Needed: 100 housings a year for the front bearing of a conveyor's drive drum. Positions count outward from the drum-side face of the plate that carries the housing.

- Plate: 12 mm thick, bore 53 mm H7 with a 0.5 mm chamfer at its outer end, four M4 threads on a 62 mm circle round it, and a nose of 38 mm radius round the same axis.
- Bearing: 2204, 47 mm outside and 18 mm wide, its inner face at 2 mm. This bearing alone locates the shaft, so its outer ring must be held both ways. It has to be replaceable from outside.
- Load: up to 1.2 kN across the axis, from belt and chain together.
- Chain: it runs round the axis out to a radius of 30 mm. Its pins come as near as 26.2 mm and its link plates 27.7 mm.
- Chain guard: its back, from 14 to 16 mm, has a slot 74 mm wide, whose round end lies about the axis. The housing must carry the guard along when the drum is adjusted.
- Surroundings: dry, with wood dust.

The bearing must be held both ways and still come out to the front. So a fixed lip stops it on the drum side and a circlip on the outside.

The housing is turned from free-cutting steel 11SMnPb30. A 52.95 mm spigot centres it in the plate, and a 73 mm flange, 12 mm thick, lies against the outside. The flange sits in the round end of the guard's 74 mm slot with a gap of 0.5 mm, so it takes the guard along.

The seat is 47 mm H7. The lip is 2 mm thick, with a 41 mm opening, so it covers 3 mm of the ring's edge. The circlip groove, 49.5 × 1.85 mm, begins right behind the bearing at 20 mm. The bearing's middle lies at 11 mm, within the plate's thickness, so its load hardly tilts the housing.

The outer face ends at 24 mm, 2.2 mm short of the chain's pins. Four M4 screws on a 62 mm circle are therefore countersunk: cap heads, 4 mm high, would reach the link plates. Paint stays off the fits.

The model, in CadQuery:

```python
"""Front bearing housing. Housing seat 2204, H7; a lip and a DIN 472 circlip locate the shaft."""

import cadquery as cq

CLEAR = {4: 4.5, 5: 5.5, 6: 6.6, 8: 9}
SUNK_HEAD = 8.96  # ISO 10642 M4
DRIVE_BEARING = (20, 47, 18, 26.3, 1)  # 2204, self-aligning: bore, outside, width, inner ring, edge
BORE_CLIP = (49.5, 1.85, 1.75)  # DIN 472 47
EDGE = 0.5
CORNER_R = 0.4
BED_W = 140
WEB = BED_W / 2
SHAFT_SHOULDER = 72
SPIGOT_D, SPIGOT_PLAY, HOUSING_D, HOUSING_FLANGE, HOUSING_PCD, HOUSING_THROAT = 53, 0.05, 73, 12, 62, 41
PLATE_T = 12

HOUSING_TOP, SPIGOT_R = PLATE_T + HOUSING_FLANGE, (SPIGOT_D - SPIGOT_PLAY) / 2
BEARING_FROM = SHAFT_SHOULDER - WEB  # in its housing
BEARING_TO = BEARING_FROM + DRIVE_BEARING[2]
SEAT_R = DRIVE_BEARING[1] / 2

# The half section about z: up the bore, across the top and down the outside
front = (
    cq.Workplane("XZ")
    .moveTo(HOUSING_THROAT / 2, 0)
    .lineTo(HOUSING_THROAT / 2, BEARING_FROM)
    .lineTo(SEAT_R - CORNER_R, BEARING_FROM)
    .tangentArcPoint((CORNER_R, CORNER_R))
    .lineTo(SEAT_R, HOUSING_TOP - EDGE)
    .lineTo(SEAT_R + EDGE, HOUSING_TOP)
    .lineTo(HOUSING_D / 2 - EDGE / 2, HOUSING_TOP)
    .lineTo(HOUSING_D / 2, HOUSING_TOP - EDGE / 2)
    .lineTo(HOUSING_D / 2, PLATE_T)
    .lineTo(SPIGOT_R + CORNER_R, PLATE_T)
    .tangentArcPoint((-CORNER_R, -CORNER_R))
    .lineTo(SPIGOT_R, EDGE)
    .lineTo(SPIGOT_R - EDGE, 0)
    .close()
    .revolve(360, (0, 0, 0), (0, 1, 0))
)

front = (
    front.faces(">Z")
    .workplane(origin=(0, 0, HOUSING_TOP))
    .polarArray(HOUSING_PCD / 2, 45, 360, 4)
    .cskHole(CLEAR[4], SUNK_HEAD, 90)
)

clip_groove = (
    cq.Workplane("XY", origin=(0, 0, BEARING_TO))
    .circle(BORE_CLIP[0] / 2)
    .extrude(BORE_CLIP[1])
)

result = front.cut(clip_groove)
```
